Cover for a white signal lamp at the tip of a drone's arm:

- The lamp must be seen from the ground at dusk, from level and from below.
- It closes a window 20 mm wide and 32 mm high, with 5 mm corners, in the wall of an upright barrel. The barrel is 81 mm across and its wall 1.6 mm thick.
- It also carries the lamp's circuit board, 19 × 31 × 1 mm with 4.5 mm corners, whose LEDs face outward. The board has no other support.
- Inside, a speed controller comes to 23 mm from the barrel's axis.
- Rain, grit, sunlight, -20 to 40 °C, and knocks in a van.
- 400 a year.

The lens has to be clear, tough and fluted, which points to moulded polycarbonate. It must be a UV-stabilised grade, because plain polycarbonate yellows and turns brittle in sunlight. The tool is a real cost at 400 a year, but printing would not give clear optical faces.

A flange overlaps the window by 1.5 mm all round and follows the barrel's curve, with 0.15 mm for adhesive. It stands 2 mm proud, so rain meets a covered joint. Behind it a plug passes the window with 0.1 mm of play and 1 degree of draft. The plug ends in a flat face 35 mm from the barrel's axis, where the board is glued on, 11 mm clear of the controller.

The plug is hollow, with 1.6 mm sides and a front of at most 2.5 mm. This leaves room for the LEDs and avoids a thick block that would sink as it cools. Seven level flutes, 0.4 mm deep and 4 mm apart, spread the light up and down.

The part in CadQuery (millimetres):

```python
"""Lamp lens."""

import cadquery as cq

BOND = 0.15
POD_D = 81
POD_TOP = 21
POD_BOTTOM = -33
LAMP_Z = -10
LAMP_W = 20
LAMP_H = 32
LAMP_R = 5
LAMP_LAP = 1.5
LAMP_PROUD = 2
LAMP_BACK = 35
LAMP_FLUTES, FLUTE_PITCH, FLUTE_DEPTH = 7, 4, 0.4


def lamp_outline(lap):
    return cq.Sketch().rect(LAMP_W + 2 * lap, LAMP_H + 2 * lap).vertices().fillet(LAMP_R + lap).reset()


def barrel(beyond):
    return (
        cq.Workplane("XY", origin=(0, 0, POD_BOTTOM - 20))
        .circle(POD_D / 2 + beyond)
        .extrude(POD_TOP - POD_BOTTOM + 40)
        .rotate((0, 0, 0), (0, 0, 1), 180)
    )


def flute(z):
    return (
        cq.Workplane("XZ")
        .moveTo(POD_D / 2 + LAMP_PROUD + FLUTE_PITCH / 2 - FLUTE_DEPTH, z)
        .circle(FLUTE_PITCH / 2)
        .revolve(360, (0, 0, 0), (0, 1, 0))
        .rotate((0, 0, 0), (0, 0, 1), 180)
    )


def lens_hollow():
    return (
        cq.Workplane("YZ", origin=(LAMP_BACK, 0, LAMP_Z))
        .placeSketch(lamp_outline(-1.7))
        .extrude(POD_D / 2 - 0.5 - LAMP_BACK, taper=1)
        .faces(">X")
        .edges()
        .fillet(0.6)
    )


lens = (
    cq.Workplane("YZ", origin=(LAMP_BACK, 0, LAMP_Z))
    .placeSketch(lamp_outline(LAMP_LAP))
    .extrude(POD_D - LAMP_BACK)
    .intersect(barrel(LAMP_PROUD))
    .cut(barrel(BOND))
)
for k in range(LAMP_FLUTES):
    lens = lens.cut(flute(LAMP_Z + (k - LAMP_FLUTES // 2) * FLUTE_PITCH))

plug = (
    cq.Workplane(cq.Plane(origin=(POD_D / 2 + 0.5, 0, LAMP_Z), xDir=(0, 1, 0), normal=(-1, 0, 0)))
    .placeSketch(lamp_outline(-0.1))
    .extrude(POD_D / 2 + 0.5 - LAMP_BACK, taper=1)
)

result = lens.union(plug).cut(lens_hollow())
```
